At a palletizing robot's elbow, a levelling crank swings on a fixed shaft that stands out of the lower arm. The shaft is yours.

Take the crank's back face as zero, positive into the crank. The arm has a 36 mm bore from −66 to −3. Behind it a 43 mm pocket runs to −73, where a reducer closes it for good. In the crank a seal for a 35 mm shaft sits at 1.5 to 6.5. Two taper roller bearings of 30 mm bore follow: the first cone starts at 9.5 and the second ends at 52.5, with a spacer between them.

Two rods load the crank with up to 4 kN together, in a plane at −5. The bearings go on after the reducer is fitted, so a puller on the shaft's outer end draws them on with 4 kN, and nothing can back the shaft from behind. The cones must also be held endways. Dry hall, 300 a year.

Nobody can reach the back of this shaft once the reducer is on, so it has to resist the puller by itself. A head 42 across and 6 thick bears on the step behind the bore and leaves 1 mm to the reducer.

I turn it from 42CrMo4 and grind the seats. The diameters fall from the head outward: 36.07 for a press fit over some 62 mm of the arm, 35 for the seal, 30.015 for the cones. The seal's track is thinner than the press seat, so it passes the bore untouched.

The shoulder at 9.5 locates the first cone. The shaft ends at 52, half a millimetre inside the second, so an end washer clamps the cones and spacer. Its M8 thread, 14 deep, also takes the puller: 4,000 N over 36.6 mm² is 109 MPa.

In service the rods' offset puts about 92 N m into the 30 mm journal at the first bearing, or 35 MPa. A shallow 14 mm dimple marks the head.

The part in OpenSCAD (millimetres):

```openscad
// Elbow shaft.

$fn = 96;
eps = 0.01;

LEAD_IN = 0.5;
PITCH = 1.25;  // M8
DRILL_POINT = 140;
BEARING_FIT = 0.015;
PILOT_DEPTH = 3;

bore = 30;
width = 17;
cone = 17;
cage = 3;
seat_d = 36;
press = 0.07;
seal = [35, 48, 5];
end_screw = 8;

CAP_SPIGOT = 2.5;
SHIM = 1;
SEAL_SHOULDER = 1.5;
PIN_HEAD = 6;
RUNNING_GAP = 2;
PIN_DIMPLE = 14;
SHAFT_HEAD_D = 42;
ARM_TOP_FAR = 70;
CRANK_NEAR = 200;
CRANK_HUB_FAR = 146;

// From the back of a pivot's boss to its first bearing.
seal_room = SEAL_SHOULDER + seal[2] + cage;

J3_OUTPUT = ARM_TOP_FAR + PILOT_DEPTH;

behind = CRANK_HUB_FAR - J3_OUTPUT - PIN_HEAD - 1;
thick = CRANK_NEAR - CRANK_HUB_FAR;
shoulder = seal_room + width - cone;
end = thick + SHIM - CAP_SPIGOT - width + cone - 0.5;

END_THREAD = 14;
DIMPLE_DEEP = 3;

function point_depth(d) = d / 2 / tan(DRILL_POINT / 2);

// A blind thread below z = 0, drilled three pitches deeper.
module tapped_hole(d, depth) {
    core = d - PITCH;
    drilled = depth + 3 * PITCH;
    rotate_extrude()
        polygon([
            [0, 1],
            [d / 2, 1],
            [d / 2, -depth],
            [core / 2, -depth],
            [core / 2, -drilled],
            [0, -drilled - point_depth(core)]
        ]);
}

// z = 0 is the face of the boss that the shaft enters; its head lies behind that.
// The seal's track is thinner than the press seat, and passes it untouched.
module shaft_body() {
    head = SHAFT_HEAD_D / 2;
    seat = (seat_d + press) / 2;
    track = seal[0] / 2;
    journal = (bore + BEARING_FIT) / 2;
    head_chamfer = 1.5;
    head_edge = 0.3;
    track_chamfer = 0.8;
    rotate_extrude()
        polygon([
            [0, -behind - PIN_HEAD],
            [head - head_chamfer, -behind - PIN_HEAD],
            [head, -behind - PIN_HEAD + head_chamfer],
            [head, -behind - head_edge],
            [head - head_edge, -behind],
            [seat, -behind],
            [seat, -RUNNING_GAP - 1.5],
            [track, -RUNNING_GAP],
            [track, shoulder - track_chamfer],
            [track - track_chamfer, shoulder],
            [journal, shoulder],
            [journal, end - LEAD_IN],
            [journal - LEAD_IN, end],
            [0, end]
        ]);
}

difference() {
    shaft_body();
    translate([0, 0, end])
        tapped_hole(end_screw, END_THREAD);
    translate([0, 0, -behind - PIN_HEAD - eps])
        cylinder(d = PIN_DIMPLE, h = DIMPLE_DEEP + eps);
}
```
